You are designing the body of a robot thumb, with its motor inside. Datum: the bend axis, x along it; y to the thumb's back, z to its tip.

- Carrier: 11.6 mm wide, 3 mm pin, bronze bushes (barrel 4 × 2, flange 5.3 × 0.5).
- Worm axis y = 10.7. End guide, M6 × 0.5, ends at z = −7; thrust guide, 4 mm barrel, seats at z = 9.
- Motor: 10 mm across, 35 long, face z = 11.5, flange 8.4 × 14.2 × 3 (x, y, z) with M1.6 threads 5.6 mm either side in y.
- Tip joint: 3 mm pin at y = 10.7, z = 50.9; 12.6 mm wide over its bushes.
- Rod: x = 5.0 to 5.9, from (y, z) = (3.8, 2.8) to (6.9, 53.7).
- Steel guard, 0.5 mm thick, 16.7 mm wide outside, covers the palm side; M1.6 screws at (10.7, 16.1).
- Stop dowel: 2.5 mm at (0.7, −9.5). Cap hooks: 2.8 mm holes at (8.9, 1.5).

The pinch is 15 N at z = 65. Yearly: 1,000.

The motor fills the thumb, so the housing is a gear case with two arms that run past the motor to the tip joint. It is milled from 7075, hollowed from the palm side, and hard anodised.

The case is 16.7 mm wide, with 2 mm ears 12.7 mm apart. Beyond z = 13 the arms slim to 15.7 mm over all, so the 0.5 mm guard lies flush with the case. That leaves arms 1.5 mm thick.

A web behind the motor, from z = 37 to 47.5, ties them together. It is 1 mm thick at the motor's crown and clears it by 0.1 mm. The back is open before and after it. A way 3.2 mm wide beside the carrier lets the rod through.

At z = 16 the arms are about 8.4 mm deep, 35 mm³ for the pair. The pinch, 15 N × 49 mm, bends them with 21 MPa.

The part in CadQuery (millimetres):

```python
"""Thumb housing, with its origin on the bend axis and z to the tip.

The gear case's figures (FLOOR, BRIDGE, CATCH_AT, BEND_STOP) count z the other way and are turned round where the housing uses them.
"""

import math
import cadquery as cq

MODULE = 0.6
TEETH = 24
WORM_PITCH_D = 7
WHEEL_PITCH_R = MODULE * TEETH / 2
CENTRES = WHEEL_PITCH_R + WORM_PITCH_D / 2
BUSH_BORE = 3
BUSH_D = 4
BUSH_L = 2
BUSH_FLANGE = 0.5
BUSH_RECESS_D, LEAD_IN = 5.4, 0.3
END_PLAY = 0.05
GUIDE_D = 6
FLOOR, BRIDGE = (-11.5, -9), (4.5, 7)  # the two walls that guide the worm
BRIDGE_Y, FLOOR_BACK, EAR_R = (CENTRES - 3.8, CENTRES + 3.8), CENTRES + 7.1, 3.8
MOTOR_FLANGE, MOTOR_SCREW_PITCH = (8.4, 14.2, 3), 11.2
THUMB_MOTOR_D = 10
CUTTER_R = 2.1
DOWEL_D = 2.5
DOWEL_HOLE = 2.49
DOWEL_BOSS = 2.8
HUB_W = 10
CATCH_AT, CATCH_D = (CENTRES - 1.8, -1.5), 2.8  # a cap's two hooks snap into cross holes, where a pin frees them
CHANNEL_BACK = 5.1
LINK_ROUND = 3
HOME, HOME_AT = 2, 7.2  # each drive finds its zero on a dowel, this many degrees past open; the thumb's two lie this far along the carrier
THUMB_RISE = 39
THUMB_L = math.sqrt(52 ** 2 - CENTRES ** 2)  # 52 between the axes; the tip's axis lies on the motor's
THUMB_HUB_W = 11.6
THUMB_GAP = THUMB_HUB_W + 2 * (BUSH_FLANGE + END_PLAY)
THUMB_BASE_W = THUMB_GAP + 2 * BUSH_L
THUMB_SHOULDER, THUMB_WEB, ROD_WAY = 13, (37, 47.5), (6.4, 3.2)
GUARD_T = 0.5
GUARD_SCREW_Z = 16.1
THUMB_ARM_W = THUMB_BASE_W - 2 * GUARD_T


def belt(wp, *circles):
    """The outline that runs anticlockwise round circles (u, v, r); r = 0 is a corner, a negative r a hollow."""
    spans = []
    for (u0, v0, r0), (u1, v1, r1) in zip(circles, circles[1:] + circles[:1]):
        way = math.atan2(v1 - v0, u1 - u0) - math.asin((r1 - r0) / math.hypot(u1 - u0, v1 - v0))
        out = cq.Vector(math.sin(way), -math.cos(way))
        spans.append((cq.Vector(u0, v0) + out * r0, cq.Vector(u1, v1) + out * r1))
    wp = wp.moveTo(spans[0][0].x, spans[0][0].y)
    for (_, b), (c, _) in zip(spans, spans[1:] + spans[:1]):
        wp = wp.lineTo(b.x, b.y)
        if (c - b).Length > 1e-6:
            wp = wp.tangentArcPoint(c, relative=False)
    return wp.close()


def plate(wp, u0, u1, v0, v1, r=0.0):
    """A rectangle between its limits, with corner radius r."""
    return belt(wp, (u0 + r, v0 + r, r), (u1 - r, v0 + r, r), (u1 - r, v1 - r, r), (u0 + r, v1 - r, r))


def side(x=0.0):
    """Workplane (y, z); it extrudes toward +x."""
    return cq.Workplane("YZ", origin=(x, 0, 0))


def front(y=0.0):
    """Workplane (x, z); it extrudes toward -y."""
    return cq.Workplane("XZ", origin=(0, y, 0))


MOTOR_SCREWS = [(0, CENTRES + s * MOTOR_SCREW_PITCH / 2) for s in (-1, 1)]
GEAR_CASE_BACK = [(FLOOR_BACK, FLOOR[0], 0), (FLOOR_BACK, FLOOR[1], 0), (BRIDGE_Y[1], FLOOR[1], 0), (BRIDGE_Y[1], BRIDGE[1], 0)]


def lead_in(d, mouth, inward):
    """The chamfer at the mouth of a hole of diameter d."""
    return cq.Solid.makeCone(d / 2 + LEAD_IN, d / 2, LEAD_IN, cq.Vector(*mouth), cq.Vector(*inward))


def gear_case_cuts(gap):
    """What every drive's housing has cut from it: the worm's window, the seats of bushes and guides, and the holes for the motor's screws."""
    recess = gap / 2 + BUSH_L - BUSH_FLANGE
    cuts = (
        plate(front(), -gap / 2, gap / 2, FLOOR[1], BRIDGE[0], CUTTER_R).extrude(-20)
        .union(side().circle(BUSH_D / 2).extrude(gap, both=True))
        .union(cq.Workplane("XY").center(0, CENTRES).circle(BUSH_D / 2).extrude(FLOOR[0]))
        .union(lead_in(BUSH_D, (0, CENTRES, FLOOR[1]), (0, 0, -1)))
        .union(cq.Workplane("XY").center(0, CENTRES).circle(GUIDE_D / 2).extrude(12))
        .union(cq.Workplane("XY", origin=(0, 0, FLOOR[0])).pushPoints(MOTOR_SCREWS).circle(0.9).extrude(3))
    )
    for s in (1, -1):
        cuts = cuts.union(side(s * recess).circle(BUSH_RECESS_D / 2).extrude(s * 1))
        cuts = cuts.union(lead_in(BUSH_D, (s * recess, 0, 0), (-s, 0, 0)))
        # the floor narrows to the motor's flange
        cuts = cuts.union(plate(side(s * MOTOR_FLANGE[0] / 2), BRIDGE_Y[1], 22, FLOOR[0] - 1, -5).extrude(s * 10))
    return cuts


def home_stop(rest):
    """Where a dowel meets the carrier's side, clear of the wheel's teeth."""
    u, v, turn = (HUB_W + DOWEL_D) / 2, HOME_AT, math.radians(rest - HOME)
    return u * math.cos(turn) - v * math.sin(turn), u * math.sin(turn) + v * math.cos(turn)


BEND_STOP = home_stop(THUMB_RISE)
THUMB_BACK = CENTRES + CHANNEL_BACK + 1


def thumb_housing_outline(wp):
    r, arm = CUTTER_R, BRIDGE_Y[1]
    return belt(wp, (0, 0, EAR_R), (BEND_STOP[0], -BEND_STOP[1], DOWEL_BOSS), (6.4, -BRIDGE[1] - r, -r),
                *[(y, -z, 0) for y, z, _ in GEAR_CASE_BACK[::-1]], (arm, -FLOOR[0], 0), (arm + r, THUMB_WEB[0] - 5, -r),
                (THUMB_BACK - 2, THUMB_WEB[0] - 0.5, 2), (THUMB_BACK - 2, THUMB_WEB[1], 2), (CENTRES, THUMB_L, 3.6), (CENTRES - 6.7, r - FLOOR[0], -r), (CENTRES - 7.4, -1.2 - FLOOR[0], 1))


r, gap, cradle = CUTTER_R, THUMB_GAP / 2, THUMB_MOTOR_D / 2 + 0.2
housing = thumb_housing_outline(side()).extrude(THUMB_BASE_W / 2, both=True)

# the arms slim down by the guard's thickness
shoulder = cq.Workplane("XY", origin=(0, 0, THUMB_SHOULDER)).rect(40, 40)
housing = housing.cut(plate(shoulder, -THUMB_ARM_W / 2, THUMB_ARM_W / 2, -10, THUMB_BACK, LINK_ROUND).extrude(50))

# open fork and gear case
housing = housing.cut(plate(front(BRIDGE_Y[0]), -gap, gap, -15, -FLOOR[1], r).extrude(15))
housing = housing.cut(gear_case_cuts(THUMB_GAP).rotate((0, 0, 0), (0, 1, 0), 180))

# channel, motor cradle and the openings either side of the web
housing = housing.cut(plate(front(CENTRES + 3), -gap, gap, -FLOOR[0], 70, r).extrude(20))
housing = housing.cut(plate(front(CENTRES + CHANNEL_BACK), -cradle, cradle, 20, 70).extrude(20))
housing = housing.cut(plate(front(20), -gap, gap, -FLOOR[0], THUMB_WEB[0], r).extrude(30))
housing = housing.cut(plate(front(20), -gap, gap, THUMB_WEB[1], 70, r).extrude(30))
housing = housing.cut(plate(front(ROD_WAY[0]), gap - ROD_WAY[1], gap, -12, 20).extrude(20))  # way for the rod

# cross holes
housing = housing.cut(
    side()
    .moveTo(CENTRES, THUMB_L).circle(BUSH_BORE / 2)
    .moveTo(BEND_STOP[0], -BEND_STOP[1]).circle(DOWEL_HOLE / 2)
    .moveTo(CATCH_AT[0], -CATCH_AT[1]).circle(CATCH_D / 2)
    .moveTo(CENTRES, GUARD_SCREW_Z).circle(0.8)
    .extrude(10, both=True)
)

result = housing
```
